- A joint where a landing leg meets a skid, built from two pieces that close round both tubes from either side; this is one of them.
- Both tubes are 18 mm outside with a 1.5 mm wall, at right angles. Datum: the skid's axis where the leg's axis meets it.
- The leg ends 10 mm from the datum. The skid runs through, with a 4.5 mm cross hole at the datum, square to the leg.
- Hard ground is 15 mm below the skid's axis.
- Hard landing: 300 N down the leg, and 150 N of drag along the skid.
- Mud, fertiliser, stones.
- Tubes are slid in first, then the joint is closed by hand.
- 24,000 pieces a year.

Two different halves would need two moulds and could be mixed up, so I make one half that fits itself. Each has a screw boss in both armpits of the tee, 15 mm from either axis. One boss has a 3.8 mm clearance hole and the other a 2.8 mm pilot for a 3.5 mm tapping screw. Turned over about the leg, clearance meets pilot.

It is moulded in PA6-GF30 with walls of about 3 mm. The outside radius of 12 mm stays 3 mm off the ground. Each half stops 0.2 mm short of the middle, so the screws squeeze the tubes before the halves touch.

The leg's end is only 1 mm from the skid, so in a hard landing it comes to rest on the skid and the screws are spared. Drag along the skid is taken by a peg in each half, 4.2 mm across, which enters the cross hole: 150 N on two pegs is about 5 MPa. The peg points in the mould's opening direction, so it needs no slide.

CAD program (FreeCAD, mm):

```python
"""Skid tee half."""

import math
import FreeCAD as App
import Part
from FreeCAD import Vector

DRAFT = 1
PILOT = {2.9: 2.3, 3.5: 2.8}  # pilot holes for tapping screws
GEAR_D = 18
GEAR_WALL = 1.5
TEE_RUN, TEE_STEM, TEE_WALL, TEE_SCREW, TEE_GAP = 22, 38, 3, 15, 0.2
SKID_PEG = 4.2  # in each half of a skid tee, so that the skid cannot slide in a landing


def tan(degrees):
    return math.tan(math.radians(degrees))


def pin(at, root, tip, d, draft=0):
    """An upright boss or hole, d across at its tip and wider toward its root."""
    base, way, high = Vector(*at, root), Vector(0, 0, tip - root), abs(tip - root)
    if draft:
        return Part.makeCone(d / 2 + high * tan(draft), d / 2, high, base, way)
    return Part.makeCylinder(d / 2, high, base, way)


def rod(a, b, d):
    return Part.makeCylinder(d / 2, (b - a).Length, a, b - a)


TEE_BOSS = 8


def half_barrel(a, b, d, floor):
    """The upper half of a cylinder lying along x from a to b, with draft on its ends."""
    low, high = 0.03 * floor, 0.03 * d
    side = Part.makePolygon([
        Vector(a + low, -d, floor),
        Vector(b - low, -d, floor),
        Vector(b - high, -d, d),
        Vector(a + high, -d, d),
        Vector(a + low, -d, floor),
    ])
    cell = Part.Face(side).extrude(Vector(0, 2 * d, 0))
    return rod(Vector(b, 0, 0), Vector(a, 0, 0), d).common(cell)


def tee_half():
    """Half of a split tee; one screw passes through this half and the other bites in it."""
    d = GEAR_D + 2 * TEE_WALL
    run = half_barrel(-TEE_RUN, TEE_RUN, d, TEE_GAP)
    stem = half_barrel(0, TEE_STEM, d - 0.4, TEE_GAP).rotated(Vector(0, 0, 0), Vector(0, 0, 1), 90)

    # one screw in each armpit of the tee
    through, biting = (TEE_SCREW, TEE_SCREW), (-TEE_SCREW, TEE_SCREW)
    body = run.multiFuse([
        stem,
        pin(through, TEE_GAP, 5, 8.4, DRAFT),
        pin(biting, TEE_GAP, TEE_BOSS, 8.4, DRAFT),
    ]).removeSplitter()

    seats = [
        rod(Vector(70, 0, 0), Vector(-70, 0, 0), GEAR_D),
        rod(Vector(0, 80, 0), Vector(0, 4, 0), GEAR_D - 0.01),
    ]
    holes = [
        pin(through, 0, TEE_BOSS + 1, 3.8),
        pin(biting, 0, TEE_BOSS + 1, PILOT[3.5]),
    ]
    for tool in seats + holes:
        body = body.cut(tool)
    return body


peg = pin((0, 0), GEAR_D / 2 + 1, GEAR_D / 2 - GEAR_WALL - 0.5, SKID_PEG, DRAFT)

result = tee_half().fuse(peg).removeSplitter()
Part.show(result)
```
